Job: keep two track rollers apart on their common axle, in the tail of a drum manipulator's lifting arm.

The axle is ground, 35 mm in diameter, and stands still. Each roller's inner ring has an end face from 35 to 56 mm diameter. Those inner faces must stand 58 mm apart, so that each roller stays on its own track. The stack has 1 mm of free play in all, so side forces are only those of rubbing.

Watch the room below: the threaded end of a piston rod passes under the axle, and its tip comes within 29 mm of the axle's centre. The spacer sits in the open, indoors, and is slid on by hand with the rollers. 40 a year.

A plain sleeve does this, and standard tube makes it with two saw cuts.

The length is the 58 mm that the rollers need. The bore is 36 mm, which slides freely over the 35 mm axle.

The outside is the real choice. The wall must bear on the inner rings only and stay clear of the rod's tip, 29 mm from the centre. At 45 mm diameter it leaves 6.5 mm of air there, and its 4.5 mm wall lies wholly on the rings' end faces.

Side force is slight, so S355 is ample. Zinc plating protects it, since it stays unpainted among moving parts. It needs no holes or shoulders: the axle centres it and the rollers hold it endways.

The part in CadQuery (millimetres):

```python
"""Roller spacer."""

import cadquery as cq

THRUST_WASHER = (35.2, 62, 1.5)
ROLLER = (35, 72, 29)
ARM_W = 120

ROLLER_Y = ARM_W / 2 - THRUST_WASHER[2] - ROLLER[2] - 0.5
diameter = 45
wall = 4.5
length = 2 * ROLLER_Y

tube = (
    cq.Workplane("XY")
    .circle(diameter / 2)
    .circle(diameter / 2 - wall)
    .extrude(length)
)

result = tube
```
